A small coreless motor needs its first gear. Its shaft is 0.8 mm across with a flat 0.1 mm deep, and ends 1.35 mm in front of the motor's face. The motor's nose takes up the first 0.45 mm, and another gear passes at 1.55 mm. The pinion goes in with the motor, through a 2.3 mm hole.

It drives a 45-tooth wheel of module 0.15, 20° pressure angle and profile shift -0.45, whose axis is 4.125 mm away and whose teeth lie 0.9 to 1.4 mm in front of the motor's face. The wheel's teeth are thinned by 0.015 mm, half of the backlash.

Torque reaches 3.35 mN·m, speed 46,000 rpm. It runs in grease. Our hobs stop at module 0.3. Quantity: 5,000 a year.

The centre distance settles the count: 4.125 / 0.15 is 27.5, so the teeth add up to 55 and the pinion has 10. At 20° ten teeth would be undercut without a shift of about 0.41. I take +0.45, which also cancels the wheel's -0.45 and keeps the centre distance.

Module 0.15 is too fine for our hobs, so the pinion is metal injection moulded in 16MnCr5, its hole broached to the flatted shape and the teeth case-hardened.

The hole is 0.82 mm, which leaves 0.01 mm all round for retaining compound. The flat carries the torque. Between hole and tooth roots 0.22 mm of steel remains.

It is 0.85 mm wide although the wheel needs only 0.5. The extra lies toward the motor and gives 0.8 mm of grip on the shaft, with 0.1 mm left before the nose. The tips are 1.9 mm across and pass the 2.3 mm hole.

CAD program (CadQuery, mm):

```python
"""Motor pinion. Z = 0 is its face away from the motor, 1.4 mm in front of the motor's face; the motor lies toward -Z."""

import math
import cadquery as cq


class Gear:
    def __init__(self, module, angle, teeth, shift, depth, wide, stub, thin):
        self.module = module
        self.angle = angle
        self.teeth = teeth
        self.shift = shift
        self.depth = depth
        self.wide = wide
        self.stub = stub
        self.thin = thin


MOTOR_SHAFT_D = 0.8
MOTOR_SHAFT_FLAT = 0.1
MOULDED = 0.015
MOTOR_PINION = Gear(0.15, 20, 10, 0.45, 10.1, 0.85, 0.02, MOULDED)
GLUE_GAP = 0.02


def polar(r, angle):
    return r * math.cos(math.radians(angle)), r * math.sin(math.radians(angle))


def tip_r(g):
    return g.module * (g.teeth / 2 + 1 + g.shift) - g.stub


def root_r(g):
    return g.module * (g.teeth / 2 - 1.25 + g.shift)


def base_r(g):
    return g.module * g.teeth / 2 * math.cos(math.radians(g.angle))


def half_tooth(g, r):
    """Half of the angle that an involute tooth takes at radius r."""
    rack, here = math.radians(g.angle), math.acos(min(base_r(g) / r, 1))
    thick = g.module * (math.pi / 2 + 2 * g.shift * math.tan(rack)) - g.thin
    return math.degrees(thick / (g.module * g.teeth) + math.tan(rack) - rack - math.tan(here) + here)


def foot_r(g):
    """The radius at which the flank runs smoothly into a round root."""
    low, high = root_r(g), root_r(g) + g.module
    while high - low > 1e-6:
        r = (low + high) / 2
        gap = math.radians(180 / g.teeth - half_tooth(g, r))
        slope = gap + math.acos(min(base_r(g) / r, 1))
        floor = r * math.cos(gap) - r * math.sin(gap) * (1 - math.sin(slope)) / math.cos(slope)
        low, high = (r, high) if floor < root_r(g) else (low, r)
    return low


def teeth_sketch(g):
    """Involute teeth with a round root; a flank is one arc on fine wheels, and two on the others."""
    top, foot, pitch, steps = tip_r(g), foot_r(g), 360 / g.teeth, 2 if g.teeth > 30 else 4
    radii = [foot + (top - foot) * (k / steps) ** 1.2 for k in range(steps + 1)]
    s = cq.Workplane("XY").moveTo(*polar(foot, -half_tooth(g, foot)))
    for at in (k * pitch for k in range(g.teeth)):
        rising, falling = ([polar(r, at + side * half_tooth(g, r)) for r in radii] for side in (-1, 1))
        for k in range(0, steps, 2):
            s = s.threePointArc(rising[k + 1], rising[k + 2])
        s = s.threePointArc(polar(top, at), falling[-1])
        for k in range(steps, 0, -2):
            s = s.threePointArc(falling[k - 1], falling[k - 2])
        s = s.threePointArc(polar(root_r(g), at + pitch / 2), polar(foot, at + pitch - half_tooth(g, foot)))
    return s.close()


def flatted_sketch(d, flat):
    """A circle with a flat of that depth on +X."""
    x = d / 2 - flat
    y = math.sqrt((d / 2) ** 2 - x**2)
    return cq.Workplane("XY").moveTo(x, y).threePointArc((-d / 2, 0), (x, -y)).close()


def motor_pinion_hole_sketch(stock=0):
    return flatted_sketch(MOTOR_SHAFT_D + GLUE_GAP - 2 * stock, MOTOR_SHAFT_FLAT)


hole_stock = 0

result = (
    teeth_sketch(MOTOR_PINION)
    .extrude(-MOTOR_PINION.wide)
    .cut(motor_pinion_hole_sketch(hole_stock).extrude(-MOTOR_PINION.wide))
)
```
